Three inductive sensors tell a lifting cart when its deck is down, at transfer height or up, and this upright holds them. It is welded to a foot plate of 210 x 60 mm whose M8 screws sit 92 mm to each side of the middle. From the middle of the plate's top, the sensors' centres lie at heights of 35, 112.5 and 215 mm, and 34 and 14 mm toward the cart's middle and 33 mm toward its nose. They are 40 mm cubes with a 15 mm range and two M5 screws 24 mm apart in the back; the targets' end faces pass 26 mm inboard of the plate's middle. Each sensor needs about 5 mm of height adjustment, and its lead leaves toward the cart's middle through a 22 mm grommet hole. Twelve a year, indoors.

Nothing loads this piece except handling and vibration, so it only has to hold its shape and shield the sensors. A channel folded from 5 mm S235 does both: its back carries the cubes and its 50 mm flanges stand beside them.

The back's inner face lies 20 mm outboard of the foot's middle. With 40 mm cubes that leaves 6 mm to the targets, inside the 15 mm range. At 160 mm wide, the channel takes all three sideways positions and still clears the foot's screw heads. It is 235 mm high, level with the top sensor's upper edge.

The laser cuts a pair of upright slots for each sensor, 5.5 mm wide, which allow 6 mm up or down. It also cuts three 22 mm holes in the flange toward the cart's middle, one beside each sensor, so every lead leaves straight.

The model, in CadQuery:

```python
"""Front upright."""

import math
import cadquery as cq

RAIL_H = 30
WHEEL_D = 200
AXLE_Z = RAIL_H + WHEEL_D / 2
BEAM_H = 120
BEAM_TOP = AXLE_Z + BEAM_H / 2
UPRIGHT = (160, 50, 5)
UPRIGHT_H = 235
UPRIGHT_X = 1033
UPRIGHT_FOOT = (210, 60, 5)
UPRIGHT_Z = BEAM_TOP + UPRIGHT_FOOT[2]
FIX_X = 1460
ARM_L = 950
RISE, DROP, STROKE = 355, 125, 300  # upper pins over lower pins; down to the pads; whole lift
LEAD_HOLE = 22
CUBE = 40
CUBE_SCREWS = 24
CUBE_EARLY, CUBE_SET = 15, 6  # a lift sensor switches that far before the pin is in front of it, and is set that far each way
CLEAR = {5: 5.5, 6: 6.6, 8: 9, 10: 11, 12: 13.5, 18: 19}  # ISO 273 clearance holes
SIDES = (-1, 1)


def centre_pin(rise):
    """For the upper pins that high over the lower: centre pin of the scissor."""
    span = math.sqrt(ARM_L**2 - rise**2)
    return span / 2, AXLE_Z + rise / 2


LIFT_STATIONS = [(FIX_X - x, z + way * CUBE_EARLY) for (x, z), way in ((centre_pin(RISE + up), way) for up, way in ((-DROP, -1), (0, 1), (STROKE - DROP, 1)))]  # down, transfer, up


def cube_slots(end):
    """Where the screws of the lift sensors go through an upright's back: up, and across."""
    return [(z - UPRIGHT_Z - UPRIGHT_H / 2, end * (x - UPRIGHT_X) + i * CUBE_SCREWS / 2) for x, z in LIFT_STATIONS for i in SIDES]


def upright(end):
    """A folded channel that stands on the foot plate and holds the three lift sensors.

    x is up, y runs toward the front of the cart and z inboard. The origin is at half height on the back's outer face: 117.5 over the plate's top and 25 outboard of its middle.
    """
    wide, deep, wall = UPRIGHT
    inside = (
        cq.Workplane("XY", origin=(0, 0, wall))
        .box(UPRIGHT_H, wide - 2 * wall, deep, centered=(True, True, False))
        .edges("|X and <Z")
        .fillet(wall)
    )
    slots = (
        cq.Workplane("XY")
        .pushPoints(cube_slots(end))
        .slot2D(2 * CUBE_SET + CLEAR[5], CLEAR[5])
        .extrude(wall)
    )
    lead_holes = (
        cq.Workplane("XZ", origin=(0, -end * wide / 2, 0))
        .pushPoints([(high, wall + CUBE / 2) for high, _ in cube_slots(end)[::2]])
        .circle(LEAD_HOLE / 2)
        .extrude(-end * wall)
    )
    return (
        cq.Workplane("XY")
        .box(UPRIGHT_H, wide, deep, centered=(True, True, False))
        .edges("|X and <Z")
        .fillet(2 * wall)
        .cut(inside)
        .cut(slots)
        .cut(lead_holes)
    )


result = upright(1)
```
